The cradle under a camera is two cross tubes between two upright posts. The camera's height is balanced by sliding the tubes along the posts. Design the corner piece that joins the tubes to one post; each machine has two, so make 40 a year.

- Post: 19.96 mm diameter. The part slides on it and is locked and freed by hand, from the side away from the camera.
- Tubes: 14.9 mm diameter, square to the post, 20 mm to each side of its axis and level with each other. They end 13 mm short of the post's axis, on the camera's side, and are fixed for good.
- The locked part must hold 120 N along the post, with a friction coefficient of 0.15.
- It works outdoors and should be light.

One milled piece of 6061 aluminium does both jobs: fixed sockets for the tubes and a split clamp for the post.

The sockets are 15 mm across and 15 mm deep, which leaves 0.05 mm all round for adhesive. Lead-ins at their mouths help the tubes enter.

The post runs through a 20 mm bore. A 1.5 mm slit opens it toward one end only, so the other end keeps the two halves together. Over the post the outer wall is just 3 mm thick, and it bends when an M5 lever screw pulls the slit closed. The screw enters from the outside, 18 mm from the post's axis, and has about 12 mm of thread before the tube socket. To hold 120 N, the post must be squeezed with 120 / (2 × 0.15) = 400 N.

The outline wraps three circles, 30 mm across at the post and 21 mm at the tubes. A pocket between the sockets removes idle metal and leaves 3 mm walls.

The model, in FreeCAD:

```python
"""Corner clamp. About the post's axis, at the height of the cross tubes; z runs outward."""

import math
import FreeCAD as App
import Part
from FreeCAD import Vector

CLEAR = {2: 2.4, 2.5: 2.9, 3: 3.4, 4: 4.5, 5: 5.5, 6: 6.6}
LEAD_IN = 0.5
SLIT = 1.5
CRADLE_POST_D = 20
TUBE_X = 20
TUBE_D = 15
SOCKET = 15
CORNER_Y, CORNER_R, CORNER_END_R, CORNER_SCREW_X = (-28, 13), 15, 10.5, -18
CORNER_POCKET = (19, 22)  # between the sockets, and as deep


def bore(d, z0, z1, x):
    return Part.makeCylinder(d / 2, z1 - z0, Vector(x, 0, z0))


def cone(d, x, z, small):
    """A 90 degree countersink or lead-in, d across at a plane."""
    return Part.makeCone(d / 2, small / 2, (d - small) / 2, Vector(x, 0, z))


def rims(part, *heights):
    """The outer edges of the flat faces at these heights."""
    return [e for f in part.Faces if any(abs(f.CenterOfMass.z - z) < 1e-4 for z in heights) for e in f.OuterWire.Edges]


inner, outer = CORNER_Y
lean = math.acos((CORNER_R - CORNER_END_R) / TUBE_X)

# the flanks touch the end arcs at (ex, ey) and the middle arcs at (mx, my)
ex, ey = TUBE_X + CORNER_END_R * math.cos(lean), CORNER_END_R * math.sin(lean)
mx, my = CORNER_R * math.cos(lean), CORNER_R * math.sin(lean)
end_x = TUBE_X + CORNER_END_R


def p(x, y):
    return Vector(x, y, inner)


outline = Part.Wire([
    Part.Arc(p(ex, -ey), p(end_x, 0), p(ex, ey)).toShape(),
    Part.LineSegment(p(ex, ey), p(mx, my)).toShape(),
    Part.Arc(p(mx, my), p(0, CORNER_R), p(-mx, my)).toShape(),
    Part.LineSegment(p(-mx, my), p(-ex, ey)).toShape(),
    Part.Arc(p(-ex, ey), p(-end_x, 0), p(-ex, -ey)).toShape(),
    Part.LineSegment(p(-ex, -ey), p(-mx, -my)).toShape(),
    Part.Arc(p(-mx, -my), p(0, -CORNER_R), p(mx, -my)).toShape(),
    Part.LineSegment(p(mx, -my), p(ex, -ey)).toShape(),
])
corner = Part.Face(outline).extrude(Vector(0, 0, outer - inner))
corner = corner.makeChamfer(1.5, rims(corner, outer))

# the post's bore and the slit run 1 mm past the outside
post = Part.makeCylinder(CRADLE_POST_D / 2, 2 * CORNER_R + 2, Vector(0, CORNER_R + 1, 0), Vector(0, -1, 0))
corner = corner.cut(post)

for x in (-TUBE_X, TUBE_X):
    corner = corner.cut(bore(TUBE_D, inner, inner + SOCKET, x))
    corner = corner.cut(cone(TUBE_D + 2 * LEAD_IN, x, inner, TUBE_D - 1))

width, depth = CORNER_POCKET
pocket = Part.makeBox(width, depth, SOCKET, Vector(-width / 2, -depth / 2, inner))
uprights = [e for e in pocket.Edges if abs(e.CenterOfMass.z - (inner + SOCKET / 2)) < 1e-4]
corner = corner.cut(pocket.makeFillet(5.2, uprights))

slit = Part.makeBox(end_x + 1, 2 * CORNER_R + 2, SLIT, Vector(-end_x - 1, -CORNER_R - 1, -SLIT / 2))
corner = corner.cut(slit)
corner = corner.cut(bore(CLEAR[5], 0, outer, CORNER_SCREW_X))
corner = corner.cut(bore(5, inner, 0, CORNER_SCREW_X))

result = corner.removeSplitter()
Part.show(result)
```
